- Body of a pressure lock: chamber steam pushes a piston forward into the door bolt, so a steriliser can't be opened under pressure.
- Datum, mm: back face of a 25 mm stainless plate, which has an M22 × 1.5 through hole. Distances run back from it.
- Piston: stem 12 across; head 17 across and 7 long. The head's back face rests at 13.15 and moves 5.5 forward.
- Silicone diaphragm behind it: 0.8 thick, free inside 28, dished 2.75. Its bead, 2 × 2 and 33.2 outside, is to be squeezed to 1.6. At full travel it needs support against 2.8 bar.
- A cap, 46 across, closes the body at 12. Its lip, 29 across, enters by 0.8. Four M3 screws on a 39 circle hold it against 260 N.
- Insulation lies 43 from the lock's axis.
- About 134 °C. 2,000 a year.

The diaphragm decides the inside. When the piston has gone its 5.5 mm, steam would press unsupported rubber into the space behind it. So the bore narrows as a cone, from 28 to 17.5 mm over a depth of 2.75 mm. The piston's face ends level with the cone's foot, and the rubber lies on a nearly closed surface.

Round the cone, a recess 34.4 mm wide and 1.6 mm deep squeezes the bead by a fifth. The 17.5 mm bore runs down to the level of the plate, which leaves 0.65 mm under the piston head at full travel. The stem slides in a 12.5 mm hole, loose enough to move at low pressure.

A threaded neck, 14 mm long, screws into the plate. A relief behind its thread lets the flange seat flat.

Brass C360 turns quickly and doesn't gall in a stainless thread. Neck and thread are turned from the bar, then the cup in soft jaws. Four M3 holes, drilled 10 mm deep, stay blind in the 12 mm flange.

CAD program (build123d, mm):

```python
"""Lock cylinder. Its cone backs the diaphragm under pressure.

z runs back from the neck's front end; the plate's back face is at z = 14.
"""

import math
from build123d import *

PIN_CLEAR = 1.5
NOTCH = 4
LOCK_THREAD = 22
LOCK_NECK = 14
LOCK_D = 46
LOCK_L = 26
LOCK_BORE = 28
LOCK_ROOM = 12
RECESS = (34.4, 1.6)
PISTON_D = 17
STEM_D = 12
LOCK_STROKE = PIN_CLEAR + NOTCH
CAP_PCD = 39
CROWN_Z = LOCK_STROKE / 2
DISH_FLOOR = PISTON_D + 0.5
LOW = (Align.CENTER, Align.CENTER, Align.MIN)
CUT = Mode.SUBTRACT
Z = Vector(0, 0, 1)


def on(at, z, x=None):
    """The place at a point, with its z axis along z."""
    return Plane(at, x_dir=x, z_dir=z).location


def outline(*corners):
    """A face through corners (x, y) and rounded corners (x, y, radius)."""
    with BuildSketch(mode=Mode.PRIVATE) as shape:
        with BuildLine():
            Polyline(*[c[:2] for c in corners], close=True)
        make_face()
        for x, y, radius in (c for c in corners if len(c) > 2):
            fillet(shape.vertices().sort_by_distance((x, y))[0], radius)
    return shape.sketch


def turned(*corners, mode=Mode.ADD):
    """Revolves corners (radius, z) about z."""
    revolve(Plane.XZ * outline(*corners), Axis.Z, mode=mode)


def rods(d, length, way, places, mode=Mode.ADD):
    with Locations(*[on(p, way) for p in places]):
        Cylinder(d / 2, length, align=LOW, mode=mode)


def holes(d, depth, way, places):
    rods(d, depth, way, places, CUT)


def drilled(d, depth, way, places, thread=None):
    """Blind holes that end in the drill's point; thread: its diameter and depth."""
    holes(d, depth, way, places)
    with Locations(*[on(Vector(p) + way * depth, way) for p in places]):
        Cone(d / 2, 0, 0.3 * d, align=LOW, mode=CUT)
    if thread:
        holes(*thread, way, places)


def polar(radius, angle):
    return radius * math.cos(math.radians(angle)), radius * math.sin(math.radians(angle))


CAP_SCREWS = [polar(CAP_PCD / 2, angle) for angle in range(0, 360, 90)]

r, seat = LOCK_THREAD / 2, LOCK_L - RECESS[1]
with BuildPart() as cylinder:
    turned((0, 0), (r - 1, 0), (r, 1), (r, LOCK_NECK - 2.65), (r - 1.1, LOCK_NECK - 2.65), (r - 1.1, LOCK_NECK), (LOCK_D / 2, LOCK_NECK), (LOCK_D / 2, LOCK_L), (0, LOCK_L))
    holes(STEM_D + 0.5, LOCK_L, Z, [(0, 0, 0)])
    holes(DISH_FLOOR, LOCK_ROOM, -Z, [(0, 0, LOCK_L)])
    turned((0, seat), (LOCK_BORE / 2, seat), (DISH_FLOOR / 2, seat - CROWN_Z), (0, seat - CROWN_Z), mode=CUT)
    holes(*RECESS, Z, [(0, 0, seat)])
    drilled(2.5, 10, -Z, [(*p, LOCK_L) for p in CAP_SCREWS], (3, 9))

result = cylinder.part
```
